Fixed foot of a 210 kg robot arm, carrying its slewing reducer. Datum: centre of the underside, z up, mm.
- Deck: eight M24 at (±340, ±285), (±285, ±340); 16 mm pins, 13 high, at ±(325, 325).
- Reducer: 330 disc on z = 195; twelve M16 on circle 280, first at 15°, driven from below; drain plug at (121, −70); 90 cable way. Above z = 215 its drum turns, 251 in radius at most.
- Stop guide, 480 × 80, on z = 195 at (0, 293): M10 at x ±20, ±60, ±222, y ±30.5; 16 mm dowels at x ±222. A crash pushes it along x with 168 kN, friction included.
- Connector box on x = 377: M8 at y ±169, z 40 and 230. Behind it, a circuit board (M3 at y 0, ±74, z 141 and 229) and a 220 × 80 grommet at z = 80.
- Sheet cover over the wiring, 119 × 356, on z = 262 at (316.5, 0): M6 at x ±45, y ±168.
- Zeroing gauge: 12 mm bore, 145°, radius 273, z = 227.
- Earth screw M8; two M16 lifting eyes.
- Tilting moment 16 kN m. 1,000 a year.

The base turns a wide bolt pattern into a 330 mm seat, and a crash on the stop puts 168 kN × 0.293 m = 49 kN m into it. I cast it in ductile iron: an eight-sided hollow pyramid, 754 across the foot and 480 at the top, leads the load straight down its sloping walls.

The foot is 28 thick, with spot faces under the bolts. The roof is 28 thick under the screw heads, and a recess 5 deep centres the reducer. The stop guide gets its own pad, carried down to the foot.

The connector's tower is cast on, 262 high. Beside the turning drum its inner wall stands at x = 255, so it clears the drum by nearly 4 mm. A hand hole in its top gives access to the wiring.

The underside is open for the core. Four windows of 140 × 72 in the corners let a hand reach the reducer's screws and drain plug once the robot stands on its deck. The sides have 1.5 degrees of draft, except the connector's upright face and the zeroing gauge's small boss, which is upright too; only foot, seats and spot faces are milled.

CAD program (build123d, mm):

```python
"""Base."""

import math
from dataclasses import dataclass, replace
from build123d import *

SHOULDER_OUT, SHOULDER_UP = 330, 645
LINK_L, ELBOW_UP, FOREARM_L, FLANGE_OUT = 1150, 115, 1220, 215
DOWELLED = 0.02
PITCH = {3: 0.5, 4: 0.7, 5: 0.8, 6: 1, 8: 1.25, 10: 1.5, 12: 1.75, 16: 2, 20: 2.5, 24: 3}
TAP_DRILL = {3: 2.5, 4: 3.3, 5: 4.2, 6: 5, 8: 6.8, 10: 8.5, 12: 10.2, 16: 14, 20: 17.5, 24: 21}
CLEAR_DRILL = {3: 3.4, 4: 4.5, 5: 5.5, 6: 6.6, 8: 9, 10: 11, 12: 13.5, 16: 17.5, 24: 25}
SPOT = 2
DRAFT = 1.5
EYEBOLT = (16, 27)
WAYS = {"+X": ((1, 0, 0), (0, 1, 0)), "-X": ((-1, 0, 0), (0, -1, 0)), "+Y": ((0, 1, 0), (-1, 0, 0)),
        "-Y": ((0, -1, 0), (1, 0, 0)), "+Z": ((0, 0, 1), (1, 0, 0)), "-Z": ((0, 0, -1), (1, 0, 0))}
CUT = Mode.SUBTRACT


def facing(way, x=0, y=0, z=0):
    """A place at x, y, z whose own z looks that way."""
    return Location(Plane((x, y, z), z_dir=WAYS[way][0], x_dir=WAYS[way][1]))


def polar(radius, angle):
    return radius * math.cos(math.radians(angle)), radius * math.sin(math.radians(angle))


def lean(height):
    """How far a drafted wall of that height leans."""
    return height * math.tan(math.radians(DRAFT))


def ring(d, count, start=0):
    return [polar(d / 2, start + 360 * k / count) for k in range(count)]


def quarters(d, angles):
    return [polar(d / 2, 90 * k + a) for k in range(4) for a in angles]


def corners(x, y):
    return [(x, y), (-x, y), (-x, -y), (x, -y)]


@dataclass(frozen=True)
class Drilled:
    """A hole into the face at that place; tap is the size of its thread, fine its pitch if that isn't coarse."""
    at: Location
    d: float
    depth: float
    tap: float = 0
    tap_depth: float = 0
    reamed: bool = False
    through: bool = False
    fine: float = 0
    sink: float = 0

    @property
    def mouth(self):
        """The countersink's diameter."""
        return (self.tap or self.d) + 0.6 if self.tap or self.reamed else self.sink


def tapped(at, size, engaged, fine=0):
    pitch = fine or PITCH[size]
    return Drilled(at, size - fine if fine else TAP_DRILL[size], math.ceil(engaged + 4.5 * pitch), size, engaged + 2 * pitch, fine=fine)


def radial(angle, radius, z):
    """A place that looks away from the z axis."""
    return Rot(Z=angle) * facing("+X", radius, 0, z)


@dataclass(frozen=True)
class Screws:
    """Screws whose heads bear on seat; their thread takes hold grip below it."""
    size: int
    length: int
    grip: float
    seat: Location
    points: list

    def places(self, frame=Location(), down=0):
        return [frame * self.seat * Pos(x, y, -down) for x, y in self.points]

    def on(self, frame):
        return replace(self, seat=frame * self.seat)

    def clear(self, stock=0):
        return [Drilled(at, CLEAR_DRILL[self.size], self.grip + stock + 1, through=True) for at in self.places()]

    def pilots(self, top, stock=0):
        """The same holes from the top face, before they are counterbored."""
        rise = top - self.seat.position.Z
        return [replace(hole, at=hole.at * Pos(0, 0, rise), depth=hole.depth + rise) for hole in self.clear(stock)]

    def tapped(self, through=0):
        return [tapped(at, self.size, through or self.length - self.grip) for at in self.places(down=self.grip)]


@dataclass(frozen=True)
class Reducer:
    flange_d: int
    flange: tuple  # depths of the case flange's faces
    body_d: int
    case: tuple  # depths of the case's ends
    carrier_d: int
    bore: float
    race: tuple  # main bearings: bore, outside, width
    discs: tuple  # depths between which the discs run
    pins: tuple  # count, circle, diameter
    throw: float
    posts: tuple  # circle of the posts and cranks, their holes in the discs
    case_screws: Screws
    carrier_screws: Screws
    spur: tuple = ()  # module, teeth of the input, teeth of a crank

    @property
    def ratio(self):
        return 1 + self.pins[0] * self.spur[2] / self.spur[1] if self.spur else self.pins[0] - 1

    @property
    def gear_plane(self):
        return -self.case[1] - 17, -self.case[1] - 3


A3_CIRCLE, A3_FLOOR, A3_RING = ring(168, 18, 10), 25, (116, 196, 9.53)
A3_DOWELS = A3_CIRCLE[4::9]
A1_GEAR = Reducer(490, (20, 110), 390, (12, 136), 330, 75, (316, 368, 22), (60, 106), (52, 352, 12), 2.4, (222, 60),
                  Screws(16, 50, 27, Pos(0, 0, -83), ring(445, 18)), Screws(16, 55, 28, Pos(0, 0, 28), ring(280, 12, 15)), (2, 51, 60))
A3_GEAR = Reducer(330, (40, 63), 280, (24, 126), 250, 52, (212, 258, 20), (56, 98), (52, 244, 8), 1.6, (123.75, 44),
                  Screws(12, 40, 23, Pos(0, 0, -40), ring(304, 20)),
                  Screws(16, 60, A3_FLOOR + A3_RING[2], Pos(0, 0, A3_FLOOR + A3_RING[2]), [at for at in A3_CIRCLE if at not in A3_DOWELS]), (1.25, 18, 81))
WRIST_GEAR = Reducer(190, (18, 36), 152, (6, 68), 140, 62, (120, 142, 11), (26, 52), (60, 134, 4), 0.8, (104, 20),
                     Screws(8, 30, 18, Pos(0, 0, -18), quarters(172, (-13, 0, 13))), Screws(12, 25, 9, Pos(0, 0, 9), ring(104, 6)))
A1_PAD = (251, (95, 115))
A1_DRAIN = Rot(Z=30) * Pos(140, 0)
A6_STAGE = (2, 22, 50)  # module, pinion, idler and wheel
DECK_T = 35
DECK_PLATE = 38.1
BASE_W, BASE_CORNER, BASE_FOOT, BASE_WALL = 754, 60, 28, 14
BASE_ROWS = [(BASE_FOOT, 368, 210), (168, 282, 108), (200, 240, 96)]  # z, a face from the axis, half its width
A1_FACE, BASE_WAY = 195, 90
BASE_WINDOW = (140, 72, 112)  # width, height, z of its middle
BASE_WASHER, BOLT_SPOT, SCREW_SPOT = (25, 44, 4), 48, 28  # spot faces of the base's bolts and of the A1 carrier's screws
BOLT_GRIP = BASE_FOOT - SPOT + BASE_WASHER[2]
BASE_BOLTS = Screws(24, 60, BOLT_GRIP, Pos(0, 0, BOLT_GRIP), corners(340, 285) + corners(285, 340))
BASE_PINS, BASE_PIN = [(325, 325), (-325, -325)], (16, 13, 12, 12)  # DIN 6321, one round and one flattened: head and shank, each across and long
TOWER_X, TOWER_W, TOWER_H = (256, 377), 360, 262
COVER_AT, COVER, HAND_HOLE = Pos(sum(TOWER_X) / 2, 0, TOWER_H), (119, 356, 3.04), (80, 280)
COVER_SCREWS = Screws(6, 12, COVER[2], Pos(0, 0, COVER[2]), corners(45, 168))
GASKET_T = 2
HOUSING_AT = facing("+X", TOWER_X[1] + GASKET_T, 0, 135)
HOUSING_SCREWS = Screws(8, 25, 12, Pos(0, 0, 10), corners(169, 95))
ENTRY_AT, ENTRY = facing("+X", TOWER_X[1], 0, 80), (220, 80, 25)  # the harness's way through the tower's wall: width, height, corner
EARTH_ATS = [facing("+Y", 320, TOWER_W / 2, TOWER_H) * Rot(X=-DRAFT) * Pos(0, -132) * Rot(Z=-45), Pos(440, 400, DECK_PLATE - DECK_T) * Rot(Z=90)]  # on the base and on the deck
EARTH_SCREW = Screws(8, 16, 2, Pos(0, 0, 2), [(0, 0)])
BOARD_T = 1.6
SPACER_L = 12
BOARD_AT = facing("+X", TOWER_X[1] + SPACER_L, 0, 185)
BOARD_SCREWS = Screws(3, 6, BOARD_T, Pos(0, 0, BOARD_T), corners(74, 44) + [(0, 44), (0, -44)])
STOP_AT = Pos(0, 293, A1_FACE)
STOP_GUIDE = (480, 80, 50)
STOP_SCREWS = Screws(10, 70, STOP_GUIDE[2], Pos(0, 0, STOP_GUIDE[2]), [at for x in (20, 60, 222) for at in corners(x, 30.5)])
STOP_DOWELS, STOP_DOWEL, STOP_PAD = [(-222, 0), (222, 0)], (16, 40), (STOP_GUIDE[0] + 4, STOP_GUIDE[1] + 4)
A1_AT = facing("-Z", z=A1_FACE)
CHEEK_AT = facing("+X", 0, -SHOULDER_OUT, SHOULDER_UP)
PIVOT = (440, 620)
A2_AT = facing("+X")
A2_HUB = [(200, -72), (200, -114), (186, -122), (184, -150), (161, -160), (159, -300)]  # radius, x
A3_LUG_ARC = (213, 237)
GREASE_ROOM = (136, -84)
WRIST_AT = Pos(0, -FOREARM_L, ELBOW_UP)
A4_BACK = 200  # the A4 carrier's face behind the wrist centre
A4_AT = facing("-Y", y=A4_BACK)
HEAD_R = 77
FLANGE_T = 22
A6_AT = facing("-Z", z=FLANGE_T - FLANGE_OUT)
A6_ANGLE = -20
A6_MOTOR_XY = polar(A6_STAGE[0] * (3 * A6_STAGE[2] + A6_STAGE[1]) / 2, A6_ANGLE)
GEAR_CASE_Z = (-135, -99)
FLAG_R = 107
FLAG_TOP = -25
FLAG_AT = Rot(Z=-25) * facing("-Y")
GAUGE_D = 12
GAUGE_SPAN = (-14, 13)
GAUGE_REACH = 22
NOTCH_ANGLE = 150
CASE_NOTCH, FLAG_NOTCH, BACK_OFF = radial(NOTCH_ANGLE, WRIST_GEAR.flange_d / 2, -24), facing("-Y", FLAG_R, FLAG_TOP), Pos(0, 0, GAUGE_REACH)
CARTRIDGES = {"frame": radial(145, A1_PAD[0], 227) * BACK_OFF, "column": CHEEK_AT * radial(351, A2_HUB[0][0], -84) * BACK_OFF,  # A1 to A6, each on that link
              "forearm": A2_AT * radial(sum(A3_LUG_ARC) / 2, A3_GEAR.flange_d / 2, -137) * BACK_OFF, "wrist": A4_AT * CASE_NOTCH * BACK_OFF,
              "cheek": CASE_NOTCH * BACK_OFF, "swing": A6_AT * FLAG_AT * FLAG_NOTCH * BACK_OFF}
OIL_PLUGS = {"frame": [A1_AT * A1_DRAIN], "column": [Pos(-130, -110, 400), Pos(-165, 40, 400)],
             "link": [facing("-X", -176, 0, -90), facing("-X", -176, 60, -50), facing("-X", -248, -45, LINK_L - 55), facing("-X", -248, 0, LINK_L + 55)],
             "forearm": [WRIST_AT * A4_AT * radial(angle, 101, GREASE_ROOM[1] + 6) for angle in (90, 180)],
             "wrist": [Pos(0, 0, HEAD_R + 2)], "swing": [facing("-Z", *A6_MOTOR_XY, GEAR_CASE_Z[0])]}
EYEBOLTS = {"frame": [Pos(-x, y, BASE_FOOT) for x, y in BASE_PINS], "column": [Pos(-122, PIVOT[0], 686), Pos(28, 24 - SHOULDER_OUT, 828), Pos(60, 325, 658)],
            "link": [Pos(-196, 0, LINK_L + 188)], "forearm": [Pos(0, -430, 201)]}


def chamfered(outline):
    """The corners (r, z) of an outline; a third number chamfers that corner."""
    points = []
    for before, (r, z, *size), after in zip(outline[-1:] + outline[:-1], outline, outline[1:] + outline[:1]):
        for other in (before, after) if size else ():
            share = size[0] / math.dist((r, z), other[:2])
            points.append((r + (other[0] - r) * share, z + (other[1] - z) * share))
        if not size:
            points.append((r, z))
    return points


class Turned(BasePartObject):
    """An outline (r, z) revolved about z, all round or through an arc."""

    def __init__(self, outline, arc=(0, 360), mode=Mode.ADD):
        section = Face(Wire.make_polygon([(*polar(r, arc[0]), z) for r, z in chamfered(outline)]))
        super().__init__(Solid.revolve(section, arc[1] - arc[0], Axis.Z), mode=mode)


class Rod(Turned):
    """A cylinder or tube between two heights, with chamfered ends if lead is given."""

    def __init__(self, d, z0, z1, bore=0, lead=0, arc=(0, 360), mode=Mode.ADD):
        edge = (lead,) if lead else ()
        super().__init__([(bore / 2, z0), (d / 2, z0, *edge), (d / 2, z1, *edge), (bore / 2, z1)], arc, mode)


class Seat(Turned):
    """A bore from its mouth to its floor, with a lead-in."""

    def __init__(self, d, mouth, floor, lead=0.5, angle=45):
        inward, flare = math.copysign(lead, floor - mouth), lead * math.tan(math.radians(angle))
        super().__init__([(0, mouth), (d / 2 + flare, mouth), (d / 2, mouth + inward), (d / 2, floor), (0, floor)], mode=CUT)


class Slab(BasePartObject):
    """A polygon with rounded corners, extruded between two heights; with draft it narrows from the first."""

    def __init__(self, outline, z0, z1, radius=0, draft=0, mode=Mode.ADD):
        section = Face(Wire.make_polygon([(x, y, z0) for x, y in outline]))
        if radius:
            section = section.fillet_2d(radius, section.vertices())
        super().__init__(Solid.extrude_taper(section, (0, 0, z1 - z0), draft) if draft else Solid.extrude(section, (0, 0, z1 - z0)), mode=mode)


class Block(Slab):
    def __init__(self, width, depth, z0, z1, radius=0, at=(0, 0), draft=0, mode=Mode.ADD):
        super().__init__([(at[0] + x, at[1] + y) for x, y in corners(width / 2, depth / 2)], z0, z1, radius, draft, mode)


def gauge_seat(body, wall):
    return Drilled(CARTRIDGES[body], GAUGE_D, wall + 2, reamed=True, through=True)


def spot_faces(places, d):
    with Locations(*places):
        Rod(d, 0, 2 * SPOT, mode=CUT)


def drill(holes):
    """Cuts the holes from the part that is being built, with their points and countersinks."""
    bits = []
    for hole in holes:
        wide, point = (hole.tap or hole.d) / 2, 0 if hole.through else hole.d / 2 / math.tan(math.radians(59))
        outline = [(0, 0), (hole.mouth / 2, 0), (wide, wide - hole.mouth / 2)] if hole.mouth else [(0, 0), (wide, 0)]
        if hole.tap:
            outline += [(wide, -hole.tap_depth), (hole.d / 2, -hole.tap_depth)]
        outline += [(hole.d / 2, -hole.depth), (0, -hole.depth - point)]
        bits.append(hole.at * Solid.revolve(Face(Wire.make_polygon([(r, 0, z) for r, z in outline])), 360, Axis.Z))
    add(bits, mode=CUT)


def base_pyramid(rows, inset=0):
    sections = []
    for z, out, half in rows:
        out, half = out - inset, half - inset / 2
        octagon = Face(Wire.make_polygon([(x, y, z) for x, y in ((out, -half), (out, half), (half, out), (-half, out), (-out, half), (-out, -half), (-half, -out), (half, -out))]))
        sections.append(octagon.fillet_2d(24, octagon.vertices()).outer_wire())
    return Solid.make_loft(sections, ruled=True)


def base_outside(stock=0):
    top = BASE_ROWS[-1][0]
    with BuildPart() as part:
        add(base_pyramid([(z, BASE_W / 2 - lean(z), BASE_W / 2 - BASE_CORNER - lean(z)) for z in (-stock, BASE_FOOT)]))
        add(base_pyramid(BASE_ROWS))
        for z in (5, TOWER_H + stock):  # the connector's face stands upright
            with BuildSketch(Plane(((sum(TOWER_X) - lean(TOWER_H - z)) / 2, 0, z))):
                RectangleRounded(TOWER_X[1] - TOWER_X[0] + lean(TOWER_H - z), TOWER_W + 2 * lean(TOWER_H - z), 6)
        loft()
        Block(130, TOWER_W - 10, 20, top, 15, at=(TOWER_X[0], 0), draft=DRAFT)
        with Locations(STOP_AT):  # pad of the stop guide
            Block(300, 90, 20 - A1_FACE, -SPOT, 15, at=(0, -42), draft=DRAFT)
            Block(*[side + 2 * lean(A1_FACE - 20) for side in STOP_PAD], 20 - A1_FACE, stock, 10, draft=DRAFT)
        with Locations(CARTRIDGES["frame"]):
            Block(36, 76, GAUGE_SPAN[0], 0, 6, at=(0, -23))
    return part.part


def base_room(stock=0):
    deck = A1_FACE - A1_GEAR.carrier_screws.grip - SPOT
    with BuildPart() as part:
        add(base_pyramid([(-stock, 335, 190), (BASE_FOOT - 4, 335, 190), (BASE_FOOT + 4, *BASE_ROWS[0][1:]), (deck, *BASE_ROWS[1][1:])], BASE_WALL + 4))
        Rod(BASE_WAY, deck - 1, BASE_ROWS[-1][0])
        Block(TOWER_X[1] - TOWER_X[0] - 2 * BASE_WALL, TOWER_W - 48, BASE_FOOT, TOWER_H - BASE_WALL, 12, at=(sum(TOWER_X) / 2, 0))
        with Locations((0, STOP_AT.position.Y)):
            Block(250, 80, 60, deck - 1, 12, at=(0, -31))
            Block(*[side - 2 * BASE_WALL for side in STOP_PAD], 60, deck - 1, 12)
        with Locations(ENTRY_AT):
            Block(*ENTRY[:2], -77, 0, ENTRY[2])
        with Locations(COVER_AT):
            Block(*HAND_HOLE, -BASE_WALL - 1, stock, 12)
        for angle in range(45, 360, 90):
            with Locations(Rot(Z=angle) * facing("+X", z=BASE_WINDOW[2])):
                Block(*BASE_WINDOW[:2], 250, 430, 24)
    return part.part


def base_casting(stock=0):
    with BuildPart() as part:
        add(base_outside(stock))
        add(base_room(stock), mode=CUT)
        if not stock:
            Seat(A1_GEAR.carrier_d, BASE_ROWS[-1][0], A1_FACE)
    return part.part


BASE_HOLES = (BASE_BOLTS.clear() + A1_GEAR.carrier_screws.on(A1_AT).clear() + STOP_SCREWS.on(STOP_AT).tapped() + HOUSING_SCREWS.on(HOUSING_AT).tapped()
              + [Drilled(facing("-Z", x, y), BASE_PIN[0], BASE_PIN[1] + 0.5, reamed=True) for x, y in BASE_PINS] + EARTH_SCREW.on(EARTH_ATS[0]).tapped()
              + [tapped(at, 3, 6) for at in BOARD_SCREWS.places(BOARD_AT, BOARD_T + SPACER_L)] + COVER_SCREWS.on(COVER_AT).tapped()
              + [Drilled(STOP_AT * Pos(at), STOP_DOWEL[0] - DOWELLED, STOP_DOWEL[1] / 2 + 2, reamed=True) for at in STOP_DOWELS] + [tapped(at, EYEBOLT[0], BASE_FOOT) for at in EYEBOLTS["frame"]]
              + [gauge_seat("frame", 14), Drilled(OIL_PLUGS["frame"][0] * Rot(X=180), 25, 32, through=True)])

with BuildPart() as part:
    add(base_casting())
    spot_faces(BASE_BOLTS.places(down=BASE_WASHER[2]), BOLT_SPOT)
    spot_faces(A1_GEAR.carrier_screws.places(A1_AT), SCREW_SPOT)
    drill(BASE_HOLES)

result = part.part
```
